- Job: the short link of an over-centre latch, between a box's body and the clasp that pulls its lid shut.
- Datum: upper pivot, mid-width, latch shut.
- Body block: 40 mm wide, with a 4.3 mm hole on the axis through each 3 mm cheek, entered from below by a 3.4 mm throat.
- Clasp: cheeks 2.8 mm thick, 48 mm apart inside, with 4.3 mm holes. Its pivot lies 20.5 mm from the axis, on a line leaning 3.5° outward from straight down.
- Body wall, which stops the link: 9 mm inboard at 7 mm down, leaning 1.5°.
- Fixed tooth: 10 mm wide, tip 10.6 mm straight below the axis. The link must click behind it and come free by finger.
- Load: 80 N, pushing the link up.
- Swings out 157°; 5,000 openings indoors.
- 100,000 a year.

Two arms, 3.4 × 8 mm, straddle the block and sit inside the clasp. Each has a 4 mm stud facing inward at the top and another facing outward at the bottom, with chamfered tips to enter the holes. With 40 N on each and a 1.8 mm lever at full side play, a stud sees 40 × 1.8 / 6.3 = 11 MPa, which PP carries.

A heel on each arm meets the body's wall and sets the shut angle.

The click needs a spring, and I mould it in. A leaf 2 mm thick spans the 40.6 mm between the arms, set free from the crossbar by a slot. Its barb overlaps the tooth by about 0.9 mm, which strains the leaf by 12 × 0.9 × 2 / 40.6² = 1.3%. The barb's slopes are 32° going in and 54° coming out, so it holds harder than it closes.

Impact-copolymer PP is injection moulded in a straight-pull tool, parted through all four studs.

The model, in CadQuery:

```python
"""Latch link. With its upper pivot on the y axis, drawn lying down: on the shut latch +x runs down the link and +z faces out from the box."""

from math import cos, radians, tan
import cadquery as cq

DRAFT = 1
PLAY = 0.3  # on the diameter of each pivot, and beside the link's arms
SIDES = (-1, 1)
PAST = 5  # how far a cut runs past what it cuts
TUB_W = 158
TUB_DRAFT = 1.5
FLANGE_Z = 110
BLOCK_L = 40
LINK_X, LINK_Z, LINK_L, LINK_LEAN = 87.5, 98, 20.5, 3.5
STUD_D, STUD_L, STUD_LEAD = 4, 3, 0.6
ARM_W, ARM_T, BAR_FROM, BAR_TO, BAR_T = 8, 3.4, 15, 23, 2.2
HEEL_FROM, HEEL_TO = 7, 10.3  # along the arm: the heel that stops the link on the tub's wall
LEAF_FROM, LEAF_T = 11, 2
DETENT_X = -1.5
DETENT_L = 10
DETENT_H = 1.5
DETENT_ROUND = 0.4
DETENT_HOLD = 54
DETENT_LEAD = 32


def slope(angle):
    return tan(radians(angle))


def pad(x0, x1, length, z0, z1, angle=DRAFT):
    """A block with draft: full size at z0, smaller at z1."""
    plane = cq.Plane(((x0 + x1) / 2, 0, z0), (1, 0, 0), (0, 0, z1 - z0))
    return cq.Workplane(plane).rect(x1 - x0, length).extrude(abs(z1 - z0), taper=angle)


def rib(profile, length, parting):
    """A side profile (x, z) that is `length` thick at the parting, with draft above and below it."""
    box = profile.val().BoundingBox()
    x0, x1 = box.xmin - PAST, box.xmax + PAST
    below = pad(x0, x1, length, parting, min(box.zmin, parting) - 1)
    above = pad(x0, x1, length, parting, max(box.zmax, parting) + 1)
    return below.union(above).intersect(profile)


def rod(x, z, d, y0, y1, lead):
    """A cylinder along y, with a lead-in at y1."""
    return (
        cq.Workplane(cq.Plane((x, y0, z), (1, 0, 0), (0, y1 - y0, 0)))
        .circle(d / 2)
        .extrude(abs(y1 - y0))
        .faces(">Y" if y1 > y0 else "<Y")
        .edges()
        .chamfer(lead)
    )


def tub_x(z):
    """The outside of the tub's front wall at that height."""
    return TUB_W / 2 - (FLANGE_Z - z) * slope(TUB_DRAFT)


inner = BLOCK_L / 2 + PLAY
heel = [(x, (tub_x(LINK_Z - x) - LINK_X) / cos(radians(LINK_LEAN)) - x * slope(LINK_LEAN)) for x in (HEEL_FROM, HEEL_TO)]
arm = (
    cq.Workplane("XZ")
    .moveTo(0, ARM_W / 2)
    .lineTo(LINK_L, ARM_W / 2)
    .threePointArc((LINK_L + ARM_W / 2, 0), (LINK_L, -ARM_W / 2))
    .lineTo(HEEL_TO + 0.5, -ARM_W / 2)
    .lineTo(*heel[1])
    .lineTo(*heel[0])
    .lineTo(0, -ARM_W / 2)
    .threePointArc((-ARM_W / 2, 0), (0, ARM_W / 2))
    .close()
    .extrude(ARM_T, both=True)
)
barb = (
    cq.Workplane("XZ")
    .polyline([
        (LEAF_FROM - DETENT_H, DETENT_X),
        (LEAF_FROM, DETENT_X - DETENT_H / slope(DETENT_LEAD)),
        (LEAF_FROM + LEAF_T / 2, DETENT_X),
        (LEAF_FROM, DETENT_X + DETENT_H / slope(DETENT_HOLD)),
    ])
    .close()
    .extrude(DETENT_L, both=True)
    .edges("<X")
    .fillet(DETENT_ROUND)
)

# The crossbar, and its lip, which a slot sets free to spring
link = cq.Workplane("XY", origin=((BAR_FROM + BAR_TO) / 2, 0, 0)).box(BAR_TO - BAR_FROM, 2 * inner + ARM_T, BAR_T)
for s in SIDES:
    link = link.union(pad(LEAF_FROM, LEAF_FROM + LEAF_T, 2 * inner + ARM_T, 0, s * ARM_W / 2, DRAFT / 2))
link = link.union(rib(barb, DETENT_L, DETENT_X))

side_arm = rib(arm, ARM_T, 0)
for s in SIDES:
    middle = s * (inner + ARM_T / 2)
    link = (
        link.union(side_arm.translate((0, middle, 0)))
        .union(rod(0, 0, STUD_D, middle, s * (inner - STUD_L), STUD_LEAD))
        .union(rod(LINK_L, 0, STUD_D, middle, s * (inner + ARM_T + STUD_L), STUD_LEAD))
    )

result = link
```
